The dust tub of a robot vacuum cleaner needs a lid that holds the filter and leads air to the fan; 100,000 a year. The datum is the middle of the tub's rim, on its top face. The tub is 122.8 × 82.8 mm inside, with corners rounded by 8.4 mm in front and 18.4 mm behind, and 133.6 × 93.6 mm over its flange, with a foam ring squeezed to 1.4 mm on top. Midway along each side, a skirt 66.7 mm from the centre ends 10.9 mm below the rim. The filter, 90 × 36 × 11 mm with 3 mm of foam round it, hangs 17 mm behind the datum, inside a frame that leaves 97.4 × 43.4 mm. The fan's foam ring, bore 28.4 mm, meets the lid from below, 90 mm behind the datum. A duct cover is welded on top. Room is 142 mm in width and 12.6 mm above the rim. Owners lift the full tub by this lid, about 10 N with the foam's push, and open it by hand.

A flat ABS plate, 1.6 mm thick, covers the tub and runs back over the fan, where a 26 mm port meets the foam ring. Four windows, 19 × 29 mm, let air up through the filter, and the bars between them support it. A low rib on top places the duct cover.

Underneath, a collar 9 mm deep leaves 2 mm round the filter, which squeezes its foam by a third. It is 1.3 mm thick, so it still enters the frame. A second, shallow collar centres the lid in the tub.

Two catches reach down outside the tub and hook under its skirts. Each arm is about 1.3 mm thick and 12 mm long and bends 0.9 mm over the flange, a strain of 1.5 × 1.3 × 0.9 / 12.3² = 1.2 %, which ABS takes repeatedly where the arm is rooted along its whole width. As drawn it is not: the window above each barb, through which a mould blade forms it, is as wide as the arm and leaves it hanging by a neck of 1.4 × 1.6 mm at each end. To bend a rooted arm so far takes about 9 N, or 110 N·mm at the root. Half of that on each neck gives 55 / (0.21 × 1.6 × 1.4²) = 84 MPa of shear, and ABS yields at about 25 MPa, so the necks twist and crack with use. Before the lid is made, the windows must be closed, each arm joined to the plate along its whole width with a radius of 0.5 mm, and the barbs formed by two lifters in the mould, which have 6 mm of room between arm and shallow collar.

The grip, 50 × 10 mm, is hollow to keep an even wall.

The part in CadQuery (millimetres):

```python
"""Filter tray. The brief's datum lies at (0, 7, 59.4); z points up and y to the rear, toward the fan."""

import math
import cadquery as cq


def tan(a):
    return math.tan(math.radians(a))


body_r = 155
thin = 1.6
draft_usual = 1
draft_least = 0.6
draft_shut = 3
rib_root_r = 0.5
rib_t = 1.2
bin_y = 7
bin_w = 126
bin_l = 86
bin_top_z = 59.4
bin_flange = 3.8
bin_round, bin_rear_round = 10, 20  # the tub's outer corners: unlike, so that the lid fits one way only
tray_z, bin_cover_z, catch_z, catch_w, catch_barb = 60.8, 71.2, 48.5, 14, 1.2
filter_y = 24
filter_w = 90
filter_l = 36
filter_h = 11
filter_gap = 2
filter_windows = (-31.5, -10.5, 10.5, 31.5)
port_d = 26
grip_w = 50
grip_l = 10
grip_y = -18
fan_y = 97


def prism(outline, y, z0, z1, taper=0):
    """A solid from z0 up to z1 that has this outline at z0, centred on y."""
    return cq.Workplane("XY", origin=(0, y, z0)).placeSketch(outline).extrude(z1 - z0, taper=taper)


def oblong(w, l, r):
    return cq.Sketch().rect(w, l).vertices().fillet(r).reset()


def pad(y, z0, z1, w, l, r, angle):
    """A pad or pocket from z0 to z1, w by l at z1."""
    grow = (z1 - z0) * tan(angle)
    return prism(oblong(w + 2 * grow, l + 2 * grow, r + grow), y, z0, z1, angle)


def fence(plan, y, z0, z1, t):
    """A closed wall that hangs from z0, t thick at z1; plan(grow) is the outline of its inside there."""
    return prism(plan(t), y, z1, z0, -draft_least).cut(prism(plan(0), y, z1, z0, draft_least))


def plenum_outline(grow):
    """Plan of the air duct on the bin's lid, from the filter back to the fan."""
    front, knee, back = filter_y - filter_l / 2 - 4, filter_y + filter_l / 2 + 6, fan_y + 18
    half, tail = filter_w / 2 + 3, 19
    points = [(-half, front), (half, front), (half, knee), (tail, back), (-tail, back), (-half, knee)]
    plan = (
        cq.Sketch()
        .polygon(points + points[:1])
        .vertices(">>Y[1]").fillet(16).reset()
        .vertices("<Y").fillet(6).reset()
        .vertices(">Y").fillet(12).reset()
    )
    return cq.Sketch().face(plan.wires().val().offset2D(grow)[0])


def bin_outline(grow):
    return (
        cq.Sketch()
        .rect(bin_w + 2 * grow, bin_l + 2 * grow)
        .vertices("<Y").fillet(bin_round + grow).reset()
        .vertices(">Y").fillet(bin_rear_round + grow).reset()
    )


def filter_outline(grow):
    return oblong(filter_w + 2 * grow, filter_l + 2 * grow, 2 + grow)


catch_x = bin_w / 2 + bin_flange + 0.3
top = tray_z + thin

tray = (
    prism(bin_outline(bin_flange), bin_y, tray_z, top)
    .union(prism(plenum_outline(2), 0, tray_z, top))
    .union(prism(oblong(2 * catch_x + 3.2, catch_w + 6, 2), bin_y, tray_z, top))
)
tray = tray.union(
    prism(plenum_outline(-thin - 0.1), 0, top, top + 1).cut(prism(plenum_outline(-thin - 1.2), 0, top, top + 1))
)
tray = tray.union(fence(lambda grow: bin_outline(grow - 3.15), bin_y, tray_z, bin_top_z - 2, rib_t))
tray = tray.union(
    fence(lambda grow: filter_outline(filter_gap + 0.05 + grow), filter_y, tray_z, tray_z - filter_h + 2, 1.3)
)
rib_roots = cq.selectors.BoxSelector(
    (-bin_w / 2, bin_y - bin_l / 2, tray_z - 0.01),
    (bin_w / 2, bin_y + bin_l / 2, tray_z + 0.01),
    boundingbox=True,
)
tray = tray.edges(rib_roots).fillet(rib_root_r)

tray = tray.cut(
    cq.Workplane("XY", origin=(0, filter_y, tray_z))
    .pushPoints([(x, 0) for x in filter_windows])
    .placeSketch(oblong(19, filter_l - 7, 2))
    .extrude(thin)
)
tray = tray.cut(cq.Workplane("XY", origin=(0, fan_y, tray_z)).circle(port_d / 2).extrude(thin))

# Grip
tray = tray.union(pad(grip_y, top, bin_cover_z - 0.5, grip_w, grip_l, 4, draft_usual))
tray = tray.cut(
    pad(grip_y, tray_z, bin_cover_z - 0.5 - thin, grip_w - 2 * thin, grip_l - 2 * thin, 4 - thin, draft_usual)
)


def catch_half(z):
    """Half the catches' width at this height."""
    return catch_w / 2 + (z - catch_z) * tan(draft_shut)


def catch_part(points):
    """This profile in x and z, between the catches' leaning sides, and its twin."""
    low, high = catch_z - 4, top + 1
    sides = (
        cq.Workplane("YZ", origin=(0, bin_y, 0))
        .polyline([
            (-catch_half(low), low), (catch_half(low), low),
            (catch_half(high), high), (-catch_half(high), high),
        ])
        .close()
        .extrude(body_r, both=True)
    )
    part = (
        cq.Workplane("XZ", origin=(0, bin_y, 0))
        .polyline([(catch_x + x, z) for x, z in points])
        .close()
        .extrude(catch_w, both=True)
        .intersect(sides)
    )
    return part, part.mirror("YZ")


# Two square catches, each under a window; a finger pulls them open
# The windows lean like the catches' sides, and end in their faces
window = [
    (0.2, tray_z - 1),
    (0.2, top + 1),
    (-catch_barb - 0.2 - (top + 1 - catch_z + 0.35) * tan(draft_shut), top + 1),
    (-catch_barb - 0.2 - (tray_z - 1 - catch_z + 0.35) * tan(draft_shut), tray_z - 1),
]
for opening in catch_part(window):
    tray = tray.cut(opening)

hook = [
    (0.15, tray_z + 0.5),
    (0, catch_z),
    (-catch_barb, catch_z),
    (-catch_barb, catch_z - 0.7),
    (0.2, catch_z - 3.2),
    (1.2, catch_z - 3.2),
    (1.45, tray_z + 0.5),
]
for arm in catch_part(hook):
    tray = tray.union(arm)

result = tray
```
